Fingers must be kept out of the nip between a rack and the pinion that drives a gantry loader's carriage at up to 2 m/s. One guard closes each end of the drive plate, which is 9 mm thick under a shelf and has two M3 threads in each end face, 22 mm either side of the pinion axis and 4.5 mm above its underside. Taking that axis and underside as datum, the saddle is 52 mm ahead. A guide block between the guards reaches back to 27 mm ahead of the axis, top 26 mm down, and can slide beneath one while being fitted. The beam's top is 34 mm down and the rack, 9 mm down, starts 20 mm behind the axis; both pass beneath. Only a stray hand loads the guard, in oil mist. Make 120 a year.

A flat profile closes an end of the plate, so there is nothing to fold. I cut it by laser from 1.52 mm DC01 and powder-coat it. The same blank fits both ends of the drive plate.

The lower edge follows what passes beneath it. It hangs down 23 mm over the guide block, 31 mm over the beam and 6 mm over the rack, which leaves about 3 mm at each. A straight edge would have to stop at 6 mm to clear the rack, and would leave 28 mm open above the beam.

The deep middle part runs from 24 mm ahead of the pinion axis to 17 mm behind it, close to the rack's teeth.

The two guards don't keep fingers out from behind. There the slot between plate and rack is 9 mm high, and a finger meets the pinion's teeth 20 mm in from the rack's back, where ISO 13857 asks for 80 mm. So I've asked the drive plate's designer for a steel bar 96 mm long, 10 mm wide and 6 mm thick, held under the plate by two countersunk M3 screws. It reaches from guard to guard, 32 to 42 mm behind the axis, and leaves 3 mm over the rack. For so low a slot the standard asks for 2 mm, and the teeth lie 18 mm in from the bar's back. The guards end flush with the bar's back and underside, and so cover its ends. The loader mustn't run without this bar.

The top edge stops 0.5 mm below the plate's upper face, so the guard cannot hold the plate off the shelf. Two 3.4 mm holes take the M3 screws.

CAD program (OpenSCAD, mm):

```openscad
// X pinion guard. One hangs on each side of the drive plate, whose underside is y = 0.

$fn = 96;
eps = 0.01;

SHEET_T = 1.52;
CLEAR_3 = 3.4;

function row(count, pitch) = [for (k = [0:count - 1]) (k - (count - 1) / 2) * pitch];

X_MOUNT_T = 9;
X_GUARD_Y = [-50, -24, 17, 42];
X_GUARD_DROP = [23, 31, 6];  // the last step ends flush with the bar under the drive plate
X_GUARD_HOLES = [for (y = row(2, 44)) [y, X_MOUNT_T / 2]];
CORNER_R = 2;

steps = [for (k = [0:2], x = [X_GUARD_Y[k], X_GUARD_Y[k + 1]]) [x, -X_GUARD_DROP[k]]];

module drill(places, d, depth) {
    for (p = places)
        translate([p[0], p[1], -eps])
            cylinder(d = d, h = depth + 2 * eps);
}

module outline() {
    // outer corners, then inner ones
    offset(r = CORNER_R) offset(delta = -CORNER_R)
        offset(r = -CORNER_R) offset(delta = CORNER_R)
            polygon(concat(steps, [
                [X_GUARD_Y[3], X_MOUNT_T - 0.5],
                [X_GUARD_Y[0], X_MOUNT_T - 0.5]
            ]));
}

module guard() {
    difference() {
        linear_extrude(height = SHEET_T) outline();
        drill(X_GUARD_HOLES, CLEAR_3, SHEET_T);
    }
}

guard();
```
